This is the hub of the spinning corner brush under a floor robot. It carries three soft stalks with bristles, 120 degrees apart, and users replace it with one screw.

Heights are above the floor, on the brush's axis. The drive ends in a hexagon post, 5 mm across flats, from 10.3 down to 6.5 mm, with a pilot hole for a 2.2 mm screw (head 4.2 x 1.8 mm). Round the post is an 11 mm bore, open below; from 9.8 mm up it narrows to 7 mm. A fixed ring, 42 mm across, covers the brush from above at 7.0 mm.

Each stalk has a flat T-shaped root, 1.8 mm thick: a head 8 mm wide at radius 10.5 to 13, and a neck 5.2 mm wide that leaves at radius 17. Stay at least 3 mm above the floor. It turns at 220 rpm with 0.04 N m, and 0.15 when it jams, wet or dry. 200,000 a year, before spares.

The hub gets knocked, wetted and twisted, so I mould it in PA6, which is tough. It is a disc 34 mm across from 3.6 to 6.6 mm, with its lower edge rounded by 1.2 mm to slide over obstacles.

The stalks' roots press into T-shaped pockets 1.8 mm deep, 0.04 mm tight on each side. The T takes the outward pull. The pockets open upward, so a stalk cannot drop out, and when the floor pushes it up, the ring above leaves it only 0.4 mm to rise.

In the middle, a 10 mm boss stands up inside the 11 mm bore and takes the post in a hexagon socket over 3 mm. A jam of 0.15 N m presses its flanks with about 8 MPa, if half of each flank bears. The socket widens slightly toward its mouth, for the mould and for easy fitting.

The screw's head sinks 1.7 mm into the underside and clamps the 1.2 mm floor of the socket against the post. A shallow ring recess in the top saves material.

CAD program (build123d, mm):

```python
"""Side brush."""

from math import cos, radians, sin, sqrt
from build123d import *

def toward(centre, radius, angle):
    return centre[0] + radius * cos(radians(angle)), centre[1] + radius * sin(radians(angle))


O = (0, 0)
DRAFT = 1.0
LOW_DRAFT = 0.6
SMALL_CLEAR = 2.6
TIGHT = 0.04
BRUSH_HUB_D = 34
BRUSH_HUB_Z = (3.6, 6.6)
STALK_SEAT = BRUSH_HUB_Z[0] + 1.2
POST_AF = 5
POST_END = 6.5


def poly(*points, r=0):
    face = Face(Wire.make_polygon([(x, y, 0) for x, y in points]))
    face = face if face.normal_at().Z > 0 else -face
    return Sketch() + (face.fillet_2d(r, face.vertices()) if r else face)


def discs(d, *centres):
    return Sketch() + [Face(Wire.make_circle(d / 2)).moved(Location(c)) for c in centres or [O]]


def grown(sketch, by):
    """The outline moved outward by so much."""
    return Sketch() + [Face(f.outer_wire().offset_2d(by, kind=Kind.INTERSECTION)) for f in sketch.faces()] if by else sketch


def turned_to(sketch, centre, angle):
    return sketch.moved(Location(centre, angle))


def prism(sketch, z0, z1, draft=DRAFT, on=Plane.XY):
    """The sketch at height z0, drawn to z1; it narrows on the way by the draft."""
    way, solids = Vector(0, 0, 1 if z1 > z0 else -1), []
    for face in sketch.faces():
        solid = Solid.extrude(face.moved(Location((0, 0, z0))), (0, 0, z1 - z0))
        if draft:
            solid = solid.draft([f for f in solid.faces() if abs(f.normal_at().Z) < 0.5], Plane((0, 0, z0), z_dir=way), draft)
        solids.append(solid.moved(on.location))
    return solids[0] if len(solids) == 1 else Compound(solids)


def pad(sketch, z0, z1, draft=DRAFT, on=Plane.XY):
    add(prism(sketch, z0, z1, draft, on))


def pocket(sketch, z0, z1, draft=DRAFT, on=Plane.XY):
    add(prism(sketch, z0, z1, draft, on), mode=Mode.SUBTRACT)


def cored(d, centres, mouth, end, on=Plane.XY):
    """Holes that tapered pins leave in a moulding."""
    pocket(discs(d, *centres), mouth, end, LOW_DRAFT, on)


def spun(profile, at=O, on=Plane.XY):
    """A sketch of radius and height, revolved about the upright through a point."""
    return Solid.revolve(profile.face().moved(Plane.XZ.location), 360, Axis.Z).moved(on.location * Location(at))


def eased(sketch, r, *corners):
    face = sketch.face()
    return Sketch() + face.fillet_2d(r, [face.vertices().sort_by_distance((*c, 0))[0] for c in corners])


def hexagon(across):
    return poly(*(toward(O, across / sqrt(3), a) for a in range(0, 360, 60)))


def stalk_root(more=0.0):
    r = BRUSH_HUB_D / 2
    return grown(poly((r - 6.5, -4), (r - 4, -4), (r - 4, -2.6), (r + 1, -2.6), (r + 1, 2.6), (r - 4, 2.6), (r - 4, 4), (r - 6.5, 4)), more)


r, (low, high) = BRUSH_HUB_D / 2, BRUSH_HUB_Z
with BuildPart() as brush:
    add(spun(eased(poly((0, low), (r - 0.6, low), (r, high), (0, high)), 1.2, (r - 0.6, low))))
    pocket(discs(BRUSH_HUB_D - 16) - discs(10), high, low + 2)
    pocket(Sketch() + [turned_to(stalk_root(-TIGHT), O, angle) for angle in range(0, 360, 120)], high, STALK_SEAT, 0)
    pad(discs(10), high - 1, POST_END + 3)
    pocket(hexagon(POST_AF + 0.04), POST_END, POST_END + 5, -LOW_DRAFT)
    cored(SMALL_CLEAR, [O], low, high)
    cored(6, [O], low, low + 1.7)

result = brush.part
```
